This arm joins a bought control head to the yoke on which a truck's driver tilts it through 60°. From its pivot, a 16 mm pin between cheeks 91 mm apart: the head's shoulder stands 228 mm up, and its spigot, 83.6 x 44 mm, reaches 125 mm down into the arm, with two M6 threads in its underside, 118 mm up and 24 mm to each side; polyurethane stops meet the arm's underside 24 mm below and 60 mm above the pivot. A 14 x 40 mm proximity switch, with two M4 threads in its upper side at 30 and 54 mm up and 34 mm left of the middle, must look out sideways at the left cheek, 42 mm up and 8 mm toward the underside, and the head's 6 mm lead comes up from below the pivot and must stay free as the arm goes down; a torsion spring, 29 mm across and 80 mm long, lies round the pin inside the arm and lifts it by its upper wall, 60 mm up; 250 N of hand force acts 430 mm up, and 60 arms are needed a year.

The spigot asks for a hollow arm and the cheeks limit its width, so a stock tube of 90 x 50 x 3 mm fits both: 84 x 44 mm inside and 0.5 mm to each cheek. In height, though, the spigot has no play, and a stock tube can be some tenths under 44 mm inside: so when the head is fitted, the spigot's upper side is planed to 0.2 mm under the tube that it goes into. The tube is sawn to 258 mm, which leaves 30 mm below the pivot for the lower stop to press on; a tail of 20 mm would slip past it.

The lower stop is only 24 mm from the pivot, so the hand's 108 N m presses there with 4.5 kN. The pivot carries about 4.7 kN, or 49 MPa in the two 3 mm walls. Bending of the tube is only about 9 MPa. But the lower stop's 4.5 kN lands on the underside where the lead's slot has cut it in two: each half takes 2.2 kN some 18 mm from its side wall, and its 41 mm of length bends at about 650 MPa, where S355 yields at 355 MPa. On the present yoke the tail would cave in, and the spring leaves no room to stiffen it. So the yoke's designer is asked to move this stop to the arm's upper side, 80 mm above the pivot, on cheeks raised to about 105 mm over the pivot and kept clear of the switch's view; there 1.3 kN bends the uncut wall at no more than about 150 MPa. The other stop, 60 mm up, takes 1.8 kN, and by the same sum the underside bends there at no more than about 200 MPa. This move is still open, and no arm may be used before the yoke has it. The arm itself stays the same: its tail meets the present stop and isn't in the way of the moved one.

The pivot hole is reamed through both walls in one pass, so that they line up. A 12 mm slot, open at the tail and reaching 11 mm past the pivot, lets the lead swing out of the underside. A 13 mm window shows the switch its cheek, and two 4.5 mm holes hold it. Two of 6.6 mm hold the head. The arm is painted.

The model, in CadQuery:

```python
"""Tiller arm."""

import cadquery as cq

CLEARANCE = {3: 3.4, 4: 4.5, 5: 5.5, 6: 6.6, 8: 9, 10: 11, 12: 13.5, 16: 17.5}
ARM_W, ARM_H, ARM_T, ARM_TAIL, ARM_L = 90, 50, 3, 30, 228
ARM_SCREWS = [(x, 118) for x in (-24, 24)]
TILLER_PIN = 16
LEAD_SLOT = (12, 5)
TILT_EYE = (-8, 42)
TILT_WINDOW = 13
TILT_SCREWS = (30, 54)


def rounded_bar(w, h, r):
    return (
        cq.Workplane("XY")
        .workplane(offset=-ARM_TAIL)
        .rect(w, h)
        .extrude(ARM_TAIL + ARM_L)
        .edges("|Z")
        .fillet(r)
    )


def tube(w, h, t):
    return rounded_bar(w, h, 2 * t).cut(rounded_bar(w - 2 * t, h - 2 * t, t))


TILT_X = ARM_T - ARM_W / 2
TILT_HOLES = [(TILT_X + 8, z) for z in TILT_SCREWS]

side = cq.Workplane("YZ", origin=(-ARM_W / 2, 0, 0))
front = cq.Workplane("XZ", origin=(0, ARM_T - ARM_H / 2, 0))
back = cq.Workplane("XZ", origin=(0, ARM_H / 2, 0))

part = (
    tube(ARM_W, ARM_H, ARM_T)
    .cut(side.circle(TILLER_PIN / 2).extrude(ARM_W))
    .cut(front.pushPoints(ARM_SCREWS).circle(CLEARANCE[6] / 2).extrude(ARM_T))
    .cut(side.center(*TILT_EYE).circle(TILT_WINDOW / 2).extrude(ARM_T))
    .cut(back.pushPoints(TILT_HOLES).circle(CLEARANCE[4] / 2).extrude(ARM_T))
)

# the head's lead comes out here as the arm goes down
lead_slot = (
    cq.Workplane("XZ", origin=(0, ARM_T - ARM_H / 2, 0))
    .center(0, -ARM_TAIL)
    .slot2D(2 * (ARM_TAIL + LEAD_SLOT[1]) + LEAD_SLOT[0], LEAD_SLOT[0], 90)
    .extrude(ARM_T)
)

result = part.cut(lead_slot)
```
